This left-hand track frame of a crawler model rocks on the chassis and guides the front wheel's fork. Datum: pivot axis and track middle plane.
- Pivot: 12 mm journal from the chassis, 30.5 mm inboard, to a 16 mm collar starting 2.3 mm outboard. The screw head ends at 8.9 mm.
- Fork: 17 mm shank, 15 mm over top and bottom flats, its rear end 58 mm forward. It recoils 10 mm. Ahead of 103.5 mm it widens to 23 mm. A vertical slot, 4.8 mm wide, runs from 72 to 87 mm.
- Spring: 11 mm across, 54 mm free, 1.9 N/mm, seated in the shank at 62 mm. It must hold the fork out with 26 N.
- Cross bar: 7 mm thick, with a lengthwise M6 pin 83 mm forward, 24 mm inboard, 2 mm down. It twists slightly and loads the pin with 20 N.
- Sprocket: 84 mm, centred 57 mm behind.

Indoors, 100 a year.

The fork's guide needs the best surface, so the PETG beam is printed tail down with the guide upright. It is 17.4 mm wide, 15.4 mm over the flats and 50 mm deep: 40 for the shank and 10 for recoil. The mouth flares, so that the fork's wider neck can enter.

Behind it a 12 mm pocket ends 22 mm from the pivot. The spring is then 40 mm long and presses with 14 x 1.9 = 26.6 N. An M4 screw from below passes through the shank's slot at 74 mm and stops the fork. It threads into both floor and roof, so neither end hangs free.

A boss carries the pivot bore inboard to a length of 32 mm, which steadies the beam against tilting. A recess, 18 mm across and 12 mm deep, hides collar and screw head.

Two lugs, 4.5 mm thick and 10 mm apart, hold the bar's pin. Both are threaded, so the screw cannot pinch the bar. With the tail down they jut out 16.5 mm with flat undersides, so both need support in the printer. The tail ends 11.5 mm behind the pivot, 3.5 mm from the sprocket.

The part in CadQuery (millimetres):

```python
"""Left beam. The pivot is the origin; the lugs point to -y."""

import cadquery as cq
from math import cos, pi, sin

RUN = 0.4  # on the diameter of a running bore, greased
END_PLAY = 0.3
LEAD_IN = 0.5
M6_PILOT = 5.1
M4_PILOT = 3.3
TRACK_Y = 93
PIVOT_X = 57
BAR_X = 140
FRAME_Y = 62.5
BUSH_D = 12
BEAM_L, BEAM_W, BEAM_SIDE, BEAM_RIDGE, BEAM_RIDGE_R, BEAM_TAIL = 98, 28, 12, 20.5, 16, 11.5
BEAM_RECESS_D, BEAM_RECESS, BEAM_R, BEAM_EDGE, MOUTH_D, MOUTH_L = 18, 12, 1.5, 0.8, 23.4, 5
PIVOT_BOSS_D = 19
LUG_T, LUG_GAP, LUG_R, LUG_Z, BAR_PIN_Y = 4.5, 10, 6.5, -2, 69
LUG_X = BAR_X - PIVOT_X
FORK_H = 15
SHANK_D = 17
SHANK_IN, RECOIL, SPRING_SEAT = 40, 10, 4
SPRING_D = 11
SPRING_FITTED = 40
STOP_X, STOP_SCREW_L = 74, 25  # forward stop of the fork
SPRING_X = BEAM_L - SHANK_IN + SPRING_SEAT - SPRING_FITTED


def polar(radius, angle):
    return radius * cos(angle), radius * sin(angle)


def two_flat_wire(workplane, diameter, across, play=0.0):
    """A round section with flats toward +y and -y of the workplane."""
    r, flat = (diameter + play) / 2, (across + play) / 2
    half = (r**2 - flat**2) ** 0.5
    return (
        workplane.moveTo(half, -flat)
        .threePointArc((r, 0), (half, flat))
        .lineTo(-half, flat)
        .threePointArc((-r, 0), (-half, -flat))
        .close()
    )


def roof(diameter):
    """The cut-off teardrop over a lying bore."""
    r = diameter / 2
    foot, top = polar(r, pi / 4), r + END_PLAY
    half = foot[0] + foot[1] - top
    return [(0, 0), foot, (half, top), (-half, top), (-foot[0], foot[1])]


def bore(workplane, diameter, start, end, lead=(LEAD_IN, LEAD_IN)):
    """Cutter for a hole along the workplane's y axis, with a lead-in at each end that has one."""
    r, way = diameter / 2, 1 if end > start else -1
    points = [(0, start), (r + lead[0], start), (r, start + way * lead[0]), (r, end - way * lead[1]), (r + lead[1], end), (0, end)]
    return workplane.polyline(list(dict.fromkeys(points))).close().revolve(360, (0, 0), (0, 1))


def lying_bore(diameter, start, end, lead=(LEAD_IN, LEAD_IN)):
    """Cutter for a bore along y; a 45 degree roof lets it print clean."""
    top = cq.Workplane("XZ", origin=(0, start, 0)).polyline(roof(diameter)).close().extrude(start - end)
    return bore(cq.Workplane("XY"), diameter, start, end, lead).union(top)


y = BEAM_W / 2
beam = (
    cq.Workplane("YZ", origin=(-BEAM_TAIL, 0, 0))
    .polyline([(-y, -BEAM_SIDE), (y, -BEAM_SIDE), (y, BEAM_SIDE), (0, BEAM_RIDGE), (-y, BEAM_SIDE)])
    .close()
    .extrude(BEAM_TAIL + BEAM_L)
)
beam = beam.edges("|X").edges(">Z").fillet(BEAM_RIDGE_R)
beam = beam.edges("|X").edges("<Y or >Y").fillet(BEAM_R)
beam = beam.faces("<X or >X").edges().chamfer(BEAM_EDGE)

# pivot boss: round in front, flush with the tail
boss = FRAME_Y + END_PLAY - TRACK_Y
boss_r = PIVOT_BOSS_D / 2
beam = beam.union(
    cq.Workplane("XZ", origin=(0, boss, 0))
    .moveTo(0, -boss_r)
    .threePointArc((boss_r, 0), (0, boss_r))
    .lineTo(BEAM_EDGE - BEAM_TAIL, boss_r)
    .lineTo(-BEAM_TAIL, boss_r - BEAM_EDGE)
    .lineTo(-BEAM_TAIL, BEAM_EDGE - boss_r)
    .lineTo(BEAM_EDGE - BEAM_TAIL, -boss_r)
    .close()
    .extrude(boss)
)

# twin lugs for the equalizer: the screw is threaded in both, so it cannot pinch the bar
pin_y = BAR_PIN_Y - TRACK_Y
for start in (LUG_X + LUG_GAP / 2, LUG_X - LUG_GAP / 2 - LUG_T):
    beam = beam.union(
        cq.Workplane("YZ", origin=(start, 0, 0))
        .moveTo(-y, LUG_Z - LUG_R)
        .lineTo(pin_y, LUG_Z - LUG_R)
        .threePointArc((pin_y - LUG_R, LUG_Z), (pin_y, LUG_Z + LUG_R))
        .lineTo(-y, LUG_Z + LUG_R)
        .close()
        .moveTo(pin_y, LUG_Z)
        .circle(M6_PILOT / 2)
        .extrude(LUG_T)
    )
roots = cq.selectors.BoxSelector(
    (LUG_X - LUG_GAP, -y - 0.1, -BEAM_SIDE), (LUG_X + LUG_GAP, -y + 0.1, BEAM_SIDE)
)
beam = beam.edges("|Z").edges(roots).fillet(BEAM_R)

# pivot: the bore's roof points forward, which is up in the printer, and seats the bush like a vee
beam = beam.cut(
    lying_bore(BUSH_D + RUN, boss, y - BEAM_RECESS, (END_PLAY, END_PLAY)).rotate((0, 0, 0), (0, 1, 0), 90)
)
beam = beam.cut(bore(cq.Workplane("XY"), BEAM_RECESS_D, y - BEAM_RECESS, y, (0, END_PLAY)))

# guide for the fork's shank with a flared mouth, and the spring's pocket
front = cq.Workplane("YZ", origin=(BEAM_L, 0, 0))
beam = beam.cut(two_flat_wire(front, SHANK_D, FORK_H, RUN).extrude(-SHANK_IN - RECOIL))
mouth = two_flat_wire(cq.Workplane("YZ", origin=(BEAM_L, 0, 0)), MOUTH_D, FORK_H + 2 * LEAD_IN, RUN)
mouth = two_flat_wire(mouth.workplane(offset=-MOUTH_L), SHANK_D, FORK_H, RUN).loft()
beam = beam.cut(mouth)
floor = BEAM_L - SHANK_IN - RECOIL
beam = beam.cut(
    bore(cq.Workplane("YX"), SPRING_D + 1, SPRING_X, floor, (0, (SHANK_D + RUN - SPRING_D - 1) / 2))
)

# the stop screw comes from below, and is threaded in the guide's floor and roof
beam = beam.cut(
    bore(
        cq.Workplane("XZ", origin=(STOP_X, 0, 0)),
        M4_PILOT,
        -BEAM_SIDE,
        STOP_SCREW_L + 2 - BEAM_SIDE,
        (LEAD_IN, 0),
    )
)

result = beam
```
